Sliding catch for a rack drawer's folded lid, one each side, 4,000 a year. A thumb slider draws it inward 4 mm and a spring pushes it back.

Datum: x outward from the slider's middle, y from the edge that leads as the drawer shuts (mm). The catch passes a 6.5 wide notch in the plastic handle, whose outer face is at x 26.9. The strike's face is at x 40, the rail at x 43. The strike's window gives room from y -2.1 to 7.4, 10 high. An 18 degree bevel, starting at x 41.8, must push the catch in on closing.

The slider has two 3 mm pegs at (±5, 7), hot-staked underneath. The spring, 4.3 inside, lies on y 7 from a seat at x -28 to x -10. Room inside the handle: y -0.4 to 27.

A tug loads each catch with 50 N.

Fifty newtons act 14.4 mm outside the handle's wall, halfway along the hold in the strike. A tongue 6 mm wide in 2 mm steel has 12 mm³ of section modulus, so the stress is 50 x 14.4 / 12 = 60 N/mm². Plain DC01 is enough.

The tip ends at x 42.6: 2.6 mm into the strike and 0.4 mm short of the rail. Drawn in 4 mm, it clears the strike by 1.4 mm. Its leading edge is cut back 1.8 mm over 5 mm, a 20 degree ramp to meet the bevel; the opposite edge is square and holds.

Inside the handle the catch widens to a 20 x 14 mm body with 3.2 mm holes for the pegs. A 3.2 mm finger runs 12 mm into the spring and keeps it in line. 

This flat outline is laser-cut, then tumbled and zinc-plated to slide smoothly. Turned over, it fits the other side.

The part in OpenSCAD (millimetres):

```openscad
// Catch. x = 0 under the slider, y = 0 on the edge that carries the ramp. Ramp and guides are greased.

$fn = 96;

CATCH_X = 174;
CATCH_T = 2;
CATCH_W = 6;
CATCH_TIP = 216.6;
CATCH_RAMP = 1.8;
CATCH_PEGS = [[-5, 7], [5, 7]];
CATCH_PEG_D = 3;
CATCH_BODY = [20, 14];
CATCH_FILLET = 1;

half = CATCH_BODY[0] / 2;
high = CATCH_BODY[1];
tip = CATCH_TIP - CATCH_X;

function arc(centre, r, from, to, steps = $fn / 4) = [
    for (i = [0 : steps])
        let (a = from + (to - from) * i / steps)
        centre + r * [cos(a), sin(a)]
];

outline = [
    each arc([-half + CATCH_FILLET, CATCH_FILLET], CATCH_FILLET, 180, 270),
    [tip - CATCH_RAMP, 0],
    [tip, CATCH_W - 1],
    [tip, CATCH_W],
    each arc([half + CATCH_FILLET, CATCH_W + CATCH_FILLET], CATCH_FILLET, 270, 180),
    each arc([half - CATCH_FILLET, high - CATCH_FILLET], CATCH_FILLET, 0, 90),
    each arc([-half + CATCH_FILLET, high - CATCH_FILLET], CATCH_FILLET, 90, 180)
];

module slot2d(length, d) {
    hull()
        for (side = [-1, 1])
            translate([side * (length - d) / 2, 0])
                circle(d = d);
}

// carries the spring
module slot() {
    translate([-half, high / 2])
        slot2d(24, 3.2);
}

module catch() {
    linear_extrude(height = CATCH_T)
        difference() {
            union() {
                polygon(outline);
                slot();
            }
            for (peg = CATCH_PEGS)
                translate(peg)
                    circle(d = CATCH_PEG_D + 0.2);
        }
}

catch();
```
